A camera head turns endlessly on a fixed hollow spindle, and the slip ring below needs its rotor turned along with the head while the rotor's leads, a bundle of 5 mm, pass up the spindle unharmed. From the slip ring's mounting face upward, the rotor ends in a stub 7.9 mm across that reaches 8 mm; a 12 mm hole runs from 0 to 6 mm and the spindle's 11 mm bore from there to 82.5 mm, both standing still, and at 84.5 mm a 2 mm plate that turns with the head offers, in an opening 10.4 mm square, two opposite lugs, 3.6 mm wide, whose tips are 8 mm apart. The speed is 10 rpm, the torque is only the slip ring's drag, heights may vary by a millimetre or so, and 60 sets a year are built.

The leads must not rub on a bore that stands still, so the link between rotor and head is a tube round them. The bores and the plate's opening decide its size: 10 mm outside leaves 0.5 mm all round in the spindle and 0.2 mm a side in the plate, and 8 mm inside fits the rotor's stub, where it is glued over 7.5 mm, and gives the 5 mm bundle room.

That is a stock size of stainless precision tube, which doesn't rust in a place nobody can inspect. It is sawn to 88 mm.

At the top one cut across the tube makes two notches, 4 mm wide and 7 mm deep. The lugs sit in them with 0.2 mm a side, and can slide up and down. Height errors therefore never press on the slip ring, and the tube draws out of them without a tool. The few degrees of turning play do no harm to leads. Tumbling takes the burrs off the edges that the wires touch.

The part in build123d (millimetres):

```python
"""Drive tube. z = 0 is its lower end, 0.5 above the slip ring's mounting face."""

import math
from functools import cache
from itertools import pairwise
from build123d import *

DRIVE_TUBE = (8, 10, 88)
TUBE_NOTCH = (4, 7)
CUT = Mode.SUBTRACT
X = Vector(1, 0, 0)
Z = Vector(0, 0, 1)


def outline(corners, plane=Plane.XY):
    """A sketch through corners (u, v), or (u, v, radius) where they are rounded."""
    points, edges, spans = [Vector(*c[:2]) for c in corners], [], []
    for k, (p, c) in enumerate(zip(points, corners)):
        radius = c[2] if len(c) > 2 else 0
        a, b = (points[k - 1] - p).normalized(), (points[(k + 1) % len(points)] - p).normalized()
        half = math.acos(max(-1, min(1, a.dot(b)))) / 2
        back = radius / math.tan(half) if radius else 0
        spans.append((p + a * back, p + b * back))
        if radius:
            edges.append(Edge.make_three_point_arc(spans[-1][0], p + (a + b).normalized() * (radius / math.sin(half) - radius), spans[-1][1]))
    edges += [Edge.make_line(a[1], b[0]) for a, b in pairwise(spans + spans[:1]) if (a[1] - b[0]).length > 1e-6]
    return Face(Wire(edges)).moved(plane.location)


def rectangle(u0, u1, v0, v1, radius=0):
    return [(u0, v0, radius), (u1, v0, radius), (u1, v1, radius), (u0, v1, radius)]


def prism(corners, start, end, plane=Plane.XY, mode=Mode.ADD):
    """Extrudes a sketch from start to end along its plane's normal."""
    extrude(outline(corners, plane.offset(start)), end - start, dir=plane.z_dir, mode=mode)


def turn(profile, mode=Mode.ADD):
    """Revolves a half section (radius, z) about Z."""
    revolve(outline(profile, Plane.XZ), Axis.Z, mode=mode)


def keyway(seats, key, depth):
    """A round-ended pocket or slot that lies along each seat's x, as for a DIN 6885 A key."""
    for at in seats:
        prism(rectangle(-key[1] / 2, key[1] / 2, -key[0] / 2, key[0] / 2, key[0] / 2), -depth, 2, Plane(at), CUT)


def seat(origin, out, along=None):
    """A place whose z points out of the work."""
    return Plane(origin=origin, x_dir=along, z_dir=out).location


def key_seat(d, z):
    """On a shaft of diameter d along Z, facing +x."""
    return seat((d / 2, 0, z), X, Z)


@cache
def make_drive_tube():  # turns the slip ring's rotor, and sheathes its leads through the spindle
    bore, outside, length = DRIVE_TUBE
    with BuildPart() as part:
        turn(rectangle(bore / 2, outside / 2, 0, length))
        keyway([key_seat(outside, length)], (TUBE_NOTCH[0], 2 * TUBE_NOTCH[1]), outside + 1)
    return part.part


result = make_drive_tube()
```
